- The face of a robot for eight-year-olds, worn by its ranging module. It should look like a friendly animal.
- Datum: midway between the module's two cans, on the front of its board.
- Cans: 16 mm across, 12.4 mm long, at x = ±13; their fronts must stay free.
- A crystal, 10.2 x 3.8 mm with round ends, stands 3.5 mm off the board at 7.3 mm above the datum.
- The head turns 90° each way about an upright axis 15.6 mm behind the datum. A cell holder stands 32.6 mm from that axis, and screw heads lie 31.6 mm below the datum.
- The module has no screws to spare for it.
- Light: a small servo turns the head.
- 2,000 a year, no tooling.

Two round cans side by side are ready-made eyes, so the plate is a cat's face around them. It is laser cut from 2 mm blue acrylic, with whiskers, nose and mouth cut in the same pass.

When the head looks sideways, half the plate's width points at the cell holder. At 27.4 mm it passes with 5 mm to spare in plan. The chin ends 29.5 mm below the eyes, above the screw heads.

The cans have to hold the plate. A full-round press fit could crack acrylic, so the eye holes are 16.4 mm and three small nibs in each touch the can, 0.12 mm tight on the diameter. Two nibs bear on the cheek, which can give. The third lies below the thin web beside the crystal's slot, not on it. Cans vary from lot to lot, so the eyes are cut to suit each lot.

The slot lets the plate sit close to the board, around the crystal. The ears' tips are rounded to 2 mm, as 0.6 mm would be too sharp for the highest points of a children's robot. The whiskers also run out through the plate's edge, which by itself would leave a bare 34° point below each lower one. So the corners at the whiskers' open ends are rounded to 1 mm, which takes 2.8 mm off that point.

CAD program (FreeCAD, mm):

```python
"""Head plate. The cat's face; its origin lies between the eyes on the plate's front, 3.8 mm ahead of the datum. y points up, z back to the board."""

import FreeCAD as App
import Part
from FreeCAD import Vector
import math

SIDES = (-1, 1)  # left, right
SONAR_CAN_D = 16
SONAR_CAN_X = 13
CRYSTAL_L = 10.2
CRYSTAL_W = 3.8
CRYSTAL_AT = 7.3
FACE_T = 2
EYE_PLAY, NIB_GRIP = 0.4, 0.12  # on the diameter of each lot's cans: the plate goes on with 45 to 75 N
NIB_R, NIB_ANGLES = 1.5, (155, 320, 350)  # one below the thin web at the crystal's slot, two on the cheek, which gives
EAR_TIP, BROW_CORNER, CHEEK = Vector(15.2, 25.4, 0), Vector(7.8, 12.9, 0), Vector(26.9, 1, 0)
JAW, CHIN = Vector(26.5, -14.5, 0), Vector(0, -29.5, 0)
WHISKERS = ((Vector(17.5, -14.4, 0), Vector(29.5, -10.4, 0)), (Vector(16, -19.6, 0), Vector(28, -16, 0)))
WHISKER_W = 2
CAT_NOSE_AT, CAT_NOSE, LIP_W = -13.3, (5.8, 3), 1.5
CAT_LIP = (Vector(0, -18.4, 0), Vector(4, -20, 0), Vector(8, -18.4, 0))


def flip(p):
    return Vector(-p.x, p.y, 0)


def quarter_turn(v):
    return Vector(-v.y, v.x, 0)


def prism(curves):
    wire = Part.Wire([c.toShape() for c in curves])
    return Part.Face(wire).extrude(Vector(0, 0, FACE_T))


def slot(a, b, width):
    """A slot with its ends' centres at a and b."""
    u = (b - a).normalize() * (width / 2)
    v = quarter_turn(u)
    return prism([
        Part.LineSegment(a - v, b - v),
        Part.Arc(b - v, b + u, b + v),
        Part.LineSegment(b + v, a + v),
        Part.Arc(a + v, a - u, a - v),
    ])


def level_slot(length, width, y):
    """A slot along x, centred on x = 0, by its overall length."""
    half = (length - width) / 2
    return slot(Vector(-half, y, 0), Vector(half, y, 0), width)


def upright_edges(shape):
    return [e for e in shape.Edges if e.BoundBox.ZLength > FACE_T / 2]


plate = prism([
    Part.Arc(flip(JAW), CHIN, JAW),
    Part.Arc(JAW, CHEEK, EAR_TIP),
    Part.LineSegment(EAR_TIP, BROW_CORNER),
    Part.LineSegment(BROW_CORNER, flip(BROW_CORNER)),
    Part.LineSegment(flip(BROW_CORNER), flip(EAR_TIP)),
    Part.Arc(flip(EAR_TIP), flip(CHEEK), flip(JAW)),
])
plate = plate.makeFillet(4.5, [e for e in upright_edges(plate) if abs(e.CenterOfMass.y - BROW_CORNER.y) < 0.01])
plate = plate.makeFillet(2, [e for e in upright_edges(plate) if abs(e.CenterOfMass.y - EAR_TIP.y) < 0.01])  # the ears' tips

# HC-SR04 cans
cans = [Part.makeCylinder((SONAR_CAN_D + EYE_PLAY) / 2, FACE_T, Vector(s * SONAR_CAN_X, 0, 0)) for s in SIDES]
plate = plate.cut(cans)

nibs = []
for angle in NIB_ANGLES:
    reach = (SONAR_CAN_D - NIB_GRIP) / 2 + NIB_R
    x = SONAR_CAN_X + reach * math.cos(math.radians(angle))
    y = reach * math.sin(math.radians(angle))
    nibs += [Part.makeCylinder(NIB_R, FACE_T, Vector(s * x, y, 0)) for s in SIDES]
plate = plate.fuse(nibs).removeSplitter()

plate = plate.cut(level_slot(CRYSTAL_L + 0.5, CRYSTAL_W + 0.4, CRYSTAL_AT))

# whiskers, nose and lips
features = [slot(root, tip, WHISKER_W) for root, tip in WHISKERS]
start, middle, end = CAT_LIP
lip_centre = Part.Circle(start, middle, end).Center
n_start, n_middle, n_end = [(p - lip_centre).normalize() * (LIP_W / 2) for p in CAT_LIP]
features.append(prism([
    Part.Arc(start + n_start, middle + n_middle, end + n_end),
    Part.Arc(end + n_end, end + quarter_turn(n_end), end - n_end),
    Part.Arc(end - n_end, middle - n_middle, start - n_start),
    Part.Arc(start - n_start, start - quarter_turn(n_start), start + n_start),
]))
features += [f.mirror(Vector(0, 0, 0), Vector(1, 0, 0)) for f in features]
features.append(level_slot(CAT_NOSE[0], CAT_NOSE[1], CAT_NOSE_AT))
features.append(Part.makeBox(WHISKER_W, CAT_NOSE_AT - CAT_LIP[0].y, FACE_T, Vector(-WHISKER_W / 2, CAT_LIP[0].y, 0)))
plate = plate.cut(features).removeSplitter()

# The corners at the whiskers' open ends; the jaw's own corner between them is blunt
plate = plate.makeFillet(1, [
    e for e in upright_edges(plate)
    if abs(e.CenterOfMass.x) > 23 and abs(e.CenterOfMass.y - JAW.y) > 0.01
])

result = plate
Part.show(result)
```
